Each sensor glove trails a USB cable, and a snag on it must pull on the glove and not on the socket. This part ties the cable to the glove beside the wrist. The same piece serves left and right, so 20 are needed a year.

Datum: rear edge of a reinforced band on the back of the glove, x toward the fingers.

- The band runs from x 0 to 28 mm. Only there can the glove take a pull.
- Behind x 1 mm lies an elastic cuff, 1 mm thick, which must stay free to stretch.
- The cable is 3.5 mm in diameter and runs back toward the forearm. Where it is held, it must pass at least 8 mm above the cuff.
- It is held by a cable tie of 2.5 × 1 mm, which must not slip along the part.
- Snag: 20 N toward the forearm.
- It is worn against sleeves, so no hard corners.

Sewing to a soft glove and bending with the wrist both point to webbing, 1.5 mm thick. It is laser cut, which also makes the notches, and then creased.

The lap is 15 × 10 mm and fits on the band with room to spare. A box seam 1.5 mm inside its edge is 38 mm long, so 20 N is about 0.5 N a millimetre.

From the lap the tongue rises at 40°, round a 3 mm inner radius. The tie sits 15 mm along it, where the webbing is about 10 mm above the glove, and the cable lies on top. The cuff passes underneath, untouched.

Two notches, 3.5 mm wide and 2 mm deep, keep the tie in place. They leave a waist of 6 × 1.5 = 9 mm², which carries 20 N at 2.2 N/mm². The tongue goes on to 22 mm, so there is webbing behind the tie, and its end corners are rounded to 3 mm. The part is symmetrical, so one shape does for both hands.

CAD program (CadQuery, mm):

```python
"""Cable tab.

The origin is on the lap's underside, in the middle of its rear edge, where the bend starts: x 5 mm in the brief.
Here x runs toward the forearm, opposite to the brief's, and z out of the glove.
"""

import cadquery as cq

TAB_T = 1.5
TAB_BEND_R = 3
KEEPER_LEAN = 40
KEEPER_L, KEEPER_W, KEEPER_LAP, KEEPER_R = 22, 10, 15, 3  # box-stitched: 20 N is 0.5 N a mm of seam
TIE_X = 15
TIE_W = 2.5
TIE_PLAY = 0.5
TIE_WAIST = 6


def keeper_tongue():
    """The cable tab's free end, in the flat."""
    notches = (
        cq.Workplane("XY")
        .pushPoints([(TIE_X, -KEEPER_W / 2), (TIE_X, KEEPER_W / 2)])
        .rect(TIE_W + 2 * TIE_PLAY, KEEPER_W - TIE_WAIST)
        .extrude(TAB_T)
        .edges("|Z")
        .fillet(TIE_PLAY)
    )
    return (
        cq.Workplane("XY")
        .box(KEEPER_L, KEEPER_W, TAB_T, centered=(False, True, False))
        .edges("|Z and >X")
        .fillet(KEEPER_R)
        .cut(notches)
    )


flat = keeper_tongue()
lap = KEEPER_LAP
width = KEEPER_W
lean = KEEPER_LEAN

bend_z = TAB_T + TAB_BEND_R
bend = (
    cq.Workplane("YZ")
    .moveTo(0, TAB_T / 2)
    .rect(width, TAB_T)
    .revolve(lean, (0, bend_z), (-1, bend_z))
)
tab = (
    cq.Workplane("XY")
    .box(lap, width, TAB_T, centered=(False, True, False))
    .translate((-lap, 0, 0))
    .union(bend)
    .union(flat.rotate((0, 0, bend_z), (0, -1, bend_z), lean))
)

result = tab
```
